Each rotor of a small drone needs a guard over the top that the owner removes by hand to clear hair. Four per aircraft, 400,000 a year.

Datum: the rotor axis at the top face of the ring around it, z up, angles anticlockwise from above. Blade tips sweep 31.3 mm radius up to z = 1.2; nearer the middle the blades reach 3.5, and the hub 3.9. The fuselage stands 32.6 mm from the axis, at 175 or 185 degrees.

The ring's top face runs from 33.3 to 35.2 mm radius. It has four slots from 33.3 to 34.3 mm radius, 4 mm long and 3.6 deep, with anticlockwise ends at 64, 132, 232 and 304 degrees. Past each end lies 1.3 mm of ledge, its underside at z = -1.9. At 0 degrees is a notch 2.6 mm wide and 0.8 deep.

A 40 mm ball laid on the guard must not reach the blades. One guard may carry the aircraft's weight, 1.3 N. Block little air.

Little blockage means thin rods, and thin rods need a stiff material, so I mould the guard in nylon with 30% glass. Nine spokes, 1.2 mm wide, run out from a small hub ring to a middle ring at 23.3 mm radius, then bend down as legs to a rim. The widest gap between the rings is 15.3 mm, into which the ball sinks 1.5 mm. The tightest place is outside the middle ring, with about 1.3 mm left to the blades.

If one leg alone took 1.3 N as a 13 mm cantilever, it would sink about 1.4 mm; over 4 mm is free there. The rim stays open towards the fuselage, and the two legs beside the gap swing aside to meet its ends.

Four hooks, 2.4 x 0.8 mm, drop into the slots, and a turn of 2.2 degrees slides their toes under the ledges. A tab at 0 degrees then falls into the notch; lifting the leg above it frees the turn. Two slides in the mould form the tops of the toes.

CAD program (CadQuery, mm):

```python
"""Cage."""

import math
import cadquery as cq

def polar(radius, angle, about=(0, 0)):
    return about[0] + radius * math.cos(math.radians(angle)), about[1] + radius * math.sin(math.radians(angle))


DRAFT = 0.8
SIDES = (1, -1)
RING_R = 35.3
HUB_RING_R, MID_RING_R, RIM_R0, RIM_R1, RIM_H = 6.6, 23.3, 33.4, 35.2, 1.4
CAGE_H, CAGE_SLOPE, KNEE_R, KNEE_Z, SHIN_R, SHIN_Z = 8.6, 3.5, 30.7, 6.3, 33.55, 2.9
ROD_W, ROD_H, ROD_BELLY, HUB_RING_W, MID_RING_W = 1.2, 1.15, 0.3, 1.3, 1.5
BLEND_R = 1.2  # where a rod runs into a ring
SPOKES, END_LEG_ANGLE = 9, 149
END_LEG_SWING = (160, 155.5, 152.2, 150.8, 150.2, 149.7, 149.3, 149)
HOOK_ANGLES = (62, 130, -130, -58)
HOOK_R0 = RIM_R0
HOOK_R1 = 34.2
HOOK_W = 2.4
HOOK_L = 2
TOE_L = 1.1
TOE_H = 1.4
HOOK_LEAD = 0.45
LOCK_W, LOCK_H = 2.4, 0.7  # a tab under the outermost leg then drops into a notch; lifting that leg frees the turn


def run(height, angle=DRAFT):
    return abs(height) * math.tan(math.radians(angle))


def block(xs, ys, zs):
    (x0, x1), (y0, y1), (z0, z1) = sorted(xs), sorted(ys), sorted(zs)
    return cq.Workplane("XY", origin=(x0, y0, z0)).box(x1 - x0, y1 - y0, z1 - z0, centered=False)


def turned(outline):
    """A solid of revolution about z from (r, z) corners."""
    return cq.Workplane("XZ").polyline(outline).close().revolve(360, (0, 0, 0), (0, 1, 0))


def about_z(body, angle):
    return body.rotate((0, 0, 0), (0, 0, 1), angle)


def both(half):
    return -half, half


def in_ring(angle, side, section):
    """A piece of a ring at one hook. section: its (r, z) corners; side: its (t, z) corners, with t anticlockwise along the ring from the face of the hook's stem."""
    x, y = polar((HOOK_R0 + HOOK_R1) / 2, angle)
    outline = [(x - (t + HOOK_W / 2) * math.sin(math.radians(angle)), z) for t, z in side]
    prism = cq.Workplane("XZ").polyline(outline).close().extrude(-math.copysign(2 * RING_R, y))
    return prism.intersect(turned(section))


def dome_z(r):
    """Height of the cage's straight spokes over its rim's underside."""
    return CAGE_H - run(1, CAGE_SLOPE) * (r - HUB_RING_R)


def dome_line(start_r=HUB_RING_R):
    """The line that every spoke follows from the hub ring down to the rim, in the xz plane."""
    mid, knee_end, shin = cq.Vector(MID_RING_R, 0, dome_z(MID_RING_R)), cq.Vector(KNEE_R, 0, KNEE_Z), cq.Vector(SHIN_R, 0, SHIN_Z)
    spoke = cq.Edge.makeLine(cq.Vector(start_r, 0, dome_z(start_r)), mid)
    shoulder = cq.Edge.makeTangentArc(mid, spoke.tangentAt(1), knee_end)
    knee = cq.Edge.makeTangentArc(knee_end, shoulder.tangentAt(1), shin)
    foot = cq.Edge.makeLine(shin, shin + knee.tangentAt(1) * (SHIN_Z - 0.5))
    return cq.Wire.assembleEdges([spoke, shoulder, knee, foot])


def rod_section(plane, width=ROD_W, height=ROD_H, belly=ROD_BELLY):
    """A rod's section: round on top, with its widest line low, where the mould parts."""
    x, top, r = width / 2, height - belly, 0.42 * width
    return (
        cq.Workplane(plane)
        .moveTo(0.2 - x, -belly)
        .lineTo(x - 0.2, -belly)
        .tangentArcPoint((0.2, 0.2))
        .lineTo(x, top - r)
        .tangentArcPoint((-r, r))
        .lineTo(r - x, top)
        .tangentArcPoint((-r, -r))
        .lineTo(-x, 0.2 - belly)
        .tangentArcPoint((0.2, -0.2))
        .close()
    )


def end_leg():
    """The leg beside the fuselage, which swings aside on its way down."""
    def swung(v, angle):
        return cq.Vector(*polar(v.x, angle), v.z)

    line, sections = dome_line(MID_RING_R - 1), []
    start = 1 / line.Length()
    spots = [start + (1 - start) * k / (len(END_LEG_SWING) - 1) for k in range(len(END_LEG_SWING))]
    points = [swung(line.positionAt(t), a) for t, a in zip(spots, END_LEG_SWING)]
    for k, (t, a) in enumerate(zip(spots, END_LEG_SWING)):
        up = swung(line.tangentAt(t).cross(cq.Vector(0, 1, 0)), a)
        way = points[min(k + 1, len(points) - 1)] - points[max(k - 1, 0)]
        way = way - up * way.dot(up)
        plane = cq.Plane(points[k], up.cross(way), way)
        sections.append(rod_section(plane, ROD_W - 0.06, ROD_H - 0.06, ROD_BELLY - 0.03).val())
    return cq.Workplane(obj=cq.Solid.makeLoft(sections))


def blend(line, distance, way, half):
    """The two rounded webs with which a rod runs into a ring. The ring's middle lies at a distance along the rod's line, and its edge half further on."""
    t, x, y = distance / line.Length(), half - 0.2 + BLEND_R, ROD_W / 2 - 0.08 + BLEND_R
    hollow = turned([(0, -1), (BLEND_R, -1), (BLEND_R, 0.2), (BLEND_R + 0.75, 1.1), (0, 1.1)])
    web = block((0, x - 0.2), both(y - 0.2), (0.12 - ROD_BELLY, ROD_H - ROD_BELLY - 0.15))
    for s in SIDES:
        web = web.cut(hollow.translate((x, s * y, 0)))
    along = line.tangentAt(t)
    plane = cq.Plane(line.positionAt(t), along * way, along.cross(cq.Vector(0, 1, 0)))
    return cq.Workplane(obj=web.val().moved(plane.location))


def leg_foot(half):
    """The gusset with which a leg stands on the rim; it flares out to a half width."""
    r, top, y, z = RIM_R0 - 0.05, SHIN_Z + 0.2, ROD_W / 2 - 0.08 + BLEND_R, RIM_H - 0.05 + BLEND_R
    gusset = turned([(r, RIM_H - 0.3), (RIM_R1 - 0.4, RIM_H - 0.3), (r + 0.6, top), (r, top)]).intersect(block((0, RIM_R1), both(half), (0, top)))
    for s in SIDES:
        gusset = gusset.cut(cq.Workplane("YZ").center(s * y, z).circle(BLEND_R).extrude(RIM_R1))
        gusset = gusset.cut(block((0, RIM_R1), (s * (y - BLEND_R), s * y), (z, top)))
    return gusset


def hook(angle):
    """A flat stem with a square toe, chamfered to find its slot."""
    foot, lean = -HOOK_L - TOE_H, run(HOOK_L + TOE_H, 0.6)
    side = [(0, 0), (0, -HOOK_L), (TOE_L, -HOOK_L), (TOE_L, foot + HOOK_LEAD), (TOE_L - HOOK_LEAD, foot), (HOOK_LEAD - HOOK_W, foot), (lean - HOOK_W, foot + HOOK_LEAD), (-HOOK_W, 0)]
    section = [(HOOK_R0, 0), (HOOK_R0 + lean, foot + HOOK_LEAD), (HOOK_R0 + 0.2, foot), (HOOK_R1 - 0.2, foot), (HOOK_R1 - lean, foot + HOOK_LEAD), (HOOK_R1, 0)]
    return in_ring(angle, side, section)


line = dome_line()
start = cq.Plane(line.positionAt(0), (0, 1, 0), line.tangentAt(0))
spoke = (cq.Vector(MID_RING_R, 0, dome_z(MID_RING_R)) - line.positionAt(0)).Length
stub = rod_section(start).extrude(spoke)
leg = rod_section(start).sweep(line, transition="transformed")
for inner_blend in (blend(line, 0, 1, HUB_RING_W / 2), blend(line, spoke, -1, MID_RING_W / 2)):
    stub = stub.union(inner_blend)
    leg = leg.union(inner_blend)
leg = leg.union(blend(line, spoke + 0.1, 1, MID_RING_W / 2 - 0.1)).union(leg_foot(ROD_W / 2 + BLEND_R - 0.2))
last_leg, rim_end = end_leg().union(about_z(leg_foot(ROD_W / 2 - 0.1), END_LEG_ANGLE + 0.3)), END_LEG_ANGLE + 1.5

hub_ring, mid_ring = [
    rod_section(cq.Plane.named("XZ", (r, 0, dome_z(r))), width, ROD_H + 0.2, ROD_BELLY + 0.1).revolve(360, (-r, 0, 0), (-r, 1, 0))
    for r, width in ((HUB_RING_R, HUB_RING_W), (MID_RING_R, MID_RING_W))
]
rim = (
    cq.Workplane("XZ")
    .moveTo(RIM_R0, 0)
    .lineTo(RIM_R1, 0)
    .lineTo(RIM_R1, RIM_H - 0.5)
    .tangentArcPoint((-0.5, 0.5))
    .lineTo(RIM_R0, RIM_H)
    .close()
    .revolve(2 * rim_end, (0, 0, 0), (0, 1, 0))
)
cage = hub_ring.union(mid_ring).union(about_z(rim, -rim_end))
for k in range(-(SPOKES // 2), SPOKES // 2 + 1):
    cage = cage.union(about_z(stub if abs(k) == SPOKES // 2 else leg, k * 360 / SPOKES))
cage = cage.union(last_leg).union(last_leg.mirror("XZ"))
for angle in HOOK_ANGLES:
    cage = cage.union(hook(angle))
cage = cage.union(block((HOOK_R0 + 0.05, HOOK_R1), both(LOCK_W / 2), (-LOCK_H, 0.2)))

result = cage
```
